- Hangs a robot's start-button board under the polycarbonate top disc, at a height that lets the button just stand out.
- Datum: the button's axis, x toward the robot's centre, heights from the disc's top face.
- The board's upper face lies 6.55 mm below the datum face. It is 1.6 mm thick and has 3.2 mm holes at x = 9.5 and 23.5 mm. M3 × 6 screws come up through them and must hold through repeated removal.
- The disc offers a flat seat 1.6 mm below its top face, cut to the outline that this part needs. The joint is permanent.
- Room: x = 4 to 31 mm, 18 mm wide.
- Load: 1.6 N at the button for each press.
- 20 a year, indoor use.

The distance between seat and board gives the height: 6.55 - 1.6 = 4.95 mm. It sets how far the button stands out, so the block is milled to height and not cut from sheet as it comes. Polycarbonate matches the disc, and the two can be cemented.

One block spans both screws, which keeps them at the same height. It is 8 mm wide and 22 mm long with round ends, so a rotating cutter can make the matching seat without corner reliefs.

Pressing the button pulls on the nearer screw with 1.6 × 23.5 / 14 = 2.7 N. That is small, but screws driven straight into plastic wear out when the board is removed often. Two 4 mm holes therefore take threaded brass inserts 4 mm long, with 2 mm of wall beside them. The screws enter by 4.4 mm and end 0.55 mm below the disc.

The model, in build123d:

```python
"""Start block. The start board bears on z = 0, which is 6.55 below the disc's top face; x = 0 is midway between the screws, 16.5 from the button's axis."""

from build123d import *

SKIN = 1.6  # what the seat's pocket leaves of the top disc; it is cut from the outer face's zero, so the sheet's tolerance drops out
INSERT_D = 4
START_H = 7
START_PROUD = 0.45  # over the disc, so that it clicks before the finger lands; 0.25 under the bead of filler round the disc's edge, on which the robot rests when it lies on its back
START_HOLES = (9.5, 23.5)
START_BLOCK_W = 8
START_PITCH = START_HOLES[1] - START_HOLES[0]
START_BLOCK_H = START_H - START_PROUD - SKIN

with BuildPart() as block:
    with BuildSketch():
        SlotCenterToCenter(START_PITCH, START_BLOCK_W)
    extrude(amount=START_BLOCK_H)
    with GridLocations(START_PITCH, 0, 2, 1):
        Hole(INSERT_D / 2)

result = block.part
```
